Four sliding bars lock the door of a microplate carrier, so 120 are needed a year. Measure from the axis of the disc that drives the bar. The disc's 4 mm pin sits at a radius of 24 mm, 8 degrees before top when locked, and a station's key always turns it 90 degrees over the top. The disc's stem and its seat fill a radius of 7 mm. The bar runs in a channel 33.6 mm wide and 4.4 deep. Round the disc the channel widens into a pocket of 40 mm radius, cut off straight at 30.5 mm on one side. The door's edge is at 152.5 mm, and the frame's edge at 153 has a recess that ends at 159.5. With the door home, the recess's front wall lies 4.2 mm in front of the channel's floor. Locked, the bar must reach at least 5 mm into the frame; open, it must clear the door's edge. It must also draw in a door that stands 2 mm proud, against about 12 N a bar.

A straight cross slot would turn the whole 90 degrees into 24 x (sin 98° - sin 8°) = 20.4 mm of stroke and run the bar into the stem. The slot is therefore straight only for the first 60 degrees, which draw the bar 9.0 mm. It then follows an arc of 24 mm radius round the disc's axis, and the bar stands still.

Locked, the tip is at 158.5 mm, 5.5 mm into the frame. Open, it lies 3 mm inside the door's edge.

The bar is cut by laser from 4 mm acetal, which slides on plastic without grease. The slot is 4.2 mm wide for the 4 mm pin, with 3.4 mm of material round it. A 35 degree ramp, 2.4 mm high, is milled on the tip's front face to draw the door home. The bar has 0.4 mm of play in the depth of its channel; if it lies forward in a door that stands 2 mm proud, a ramp only 2 mm high would put the front of its nose at 0.4 + 2 + 2 = 4.4 mm, and it would butt on the recess's front wall at 4.2. With 2.4 mm the nose is 1.6 mm thick and passes at 0.4 + 2 + 1.6 = 4.0 mm. At 35 degrees the ramp is 3.4 mm long, so 5.5 - 3.4 = 2.1 mm of flat face still bear on the frame when locked; 30 degrees would leave 1.3 mm. Four windows of 11 x 13 mm run along the bar.

The part in build123d (millimetres):

```python
"""Latch bar."""

import math
from functools import cache
from build123d import *

def about(centres, pattern):
    return [(x + u, y + v) for x, y in centres for u, v in pattern]


def ring(radius, angles):
    return [(radius * math.cos(math.radians(a)), radius * math.sin(math.radians(a))) for a in angles]


CAM_PIN_R = 24
CAM_START = -8
BAR_W = 33
BAR_TIP = 158.5
BAR_T = 4
CAM_TURN, CAM_DRAW, BAR_SLOT, BAR_LOBE = 90, 60, 4.2, 11  # an opener's keys turn 90 degrees (SEMI E62): the first 60 draw the bars, which then dwell
BAR_RAMP, BAR_RAMP_ANGLE = 2.4, 35  # draws in a door that stands 2 proud, even if the bar lies forward in its channel
CAM_PIN = ring(CAM_PIN_R, [90 - CAM_START])[0]
BAR_RAMP_RUN = BAR_RAMP / math.tan(math.radians(BAR_RAMP_ANGLE))
BAR_THROW = CAM_PIN[1] - ring(CAM_PIN_R, [90 - CAM_START - CAM_DRAW])[0][1]


def pin_track(width):
    """The way of the cam's pin in a bar: straight across, then round the cam's axis as it lies when the bar is drawn back."""
    knee, middle, end = about([(0, BAR_THROW)], ring(CAM_PIN_R, [90 - CAM_START - turn for turn in (CAM_DRAW, (CAM_DRAW + CAM_TURN) / 2, CAM_TURN)]))
    with BuildSketch() as track:
        with Locations(((CAM_PIN[0] + knee[0]) / 2, CAM_PIN[1])):
            SlotCenterToCenter(knee[0] - CAM_PIN[0], width)
        SlotArc(Edge.make_three_point_arc(knee, middle, end), width)
    return track.sketch


@cache
def latch_bar_blank():
    low = CAM_PIN[1] - BAR_LOBE / 2
    with BuildPart() as part:
        with BuildSketch():
            with Locations((0, low)):
                Rectangle(BAR_W, BAR_TIP - low, align=(Align.CENTER, Align.MIN))
            fillet(vertices().group_by(Axis.Y)[-1], 3)
            add(pin_track(BAR_LOBE))
            add(pin_track(BAR_SLOT), mode=Mode.SUBTRACT)
            with Locations((0, 100)), GridLocations(1, 26, 1, 4):
                RectangleRounded(11, 13, 2, mode=Mode.SUBTRACT)
        extrude(amount=BAR_T)
    return part.part


@cache
def make_latch_bar():
    with BuildPart() as part:
        add(latch_bar_blank())
        with BuildSketch(Plane.YZ):
            Polygon((BAR_TIP, BAR_T - BAR_RAMP), (BAR_TIP, BAR_T), (BAR_TIP - BAR_RAMP_RUN, BAR_T), align=None)
        extrude(amount=BAR_W, both=True, mode=Mode.SUBTRACT)
    return part.part


result = make_latch_bar()
```
